A piston in a 20 H9 anodised bore needs a bearing that keeps its metal off the wall. The groove for it is 17 mm across at the floor and 4 mm wide, between lands 19.2 mm across that the ring must pass over. The piston's rod also runs in a bush 12 mm long with 0.03 mm of play, whose middle is 34.5 mm from the middle of the groove; the ring must meet the bore before the rod tilts hard against the bush's two edges. It carries 713 N in a blow and 120 N while sliding, greased, up to five cycles a second. Plan for 5,000 a year.

The rod could tilt by 0.03 × 34.5 / 12 = 0.09 mm at the ring before it jams in the bush. So the ring is 19.96 mm across and meets the bore after 0.02 mm. That play depends on a wall of 1.48 mm, which a mould doesn't hold closely enough; bore and outside are turned in one clamping from acetal, which slides well on an anodised bore.

The width is 3.8 mm, free in the 4 mm groove; its broken edges leave 3.4 mm to bear on the bore. The blow presses with 713 / (20 × 3.4) = 10.5 MPa, easy for acetal.

A 1.6 mm slit lets the ring spring over the lands. It slants by 30 degrees, so its ends are offset by 1.96 mm over those 3.4 mm, more than the 1.85 mm gap round the rim. Every line along the bore therefore still meets some ring.

CAD program (CadQuery, mm):

```python
"""Guide ring. A band with a slanted split, about z = 0."""

import cadquery as cq

BORE = 20  # H9
BREAK = 0.2  # broken edges
GUIDE_GROOVE_D = 17
GUIDE_OD, GUIDE_W = BORE - 0.04, 3.8  # meets the bore before the pin can cock in its bush
GUIDE_GAP, GUIDE_SLANT = 1.6, 30


def half_section(points):
    """A sketch through (radius, z) points, to be revolved about z."""
    return cq.Workplane("XZ").polyline(points).close()


inner, outer, half = GUIDE_GROOVE_D / 2, GUIDE_OD / 2, GUIDE_W / 2
ring = half_section(
    [
        (inner, -half),
        (outer - BREAK, -half),
        (outer, BREAK - half),
        (outer, half - BREAK),
        (outer - BREAK, half),
        (inner, half),
    ]
).revolve(360, (0, 0, 0), (0, 1, 0))
split = (
    cq.Workplane("XY")
    .box(inner, GUIDE_GAP, 2 * GUIDE_W)
    .rotate((0, 0, 0), (1, 0, 0), GUIDE_SLANT)
    .translate((inner, 0, 0))
)

result = ring.cut(split)
```
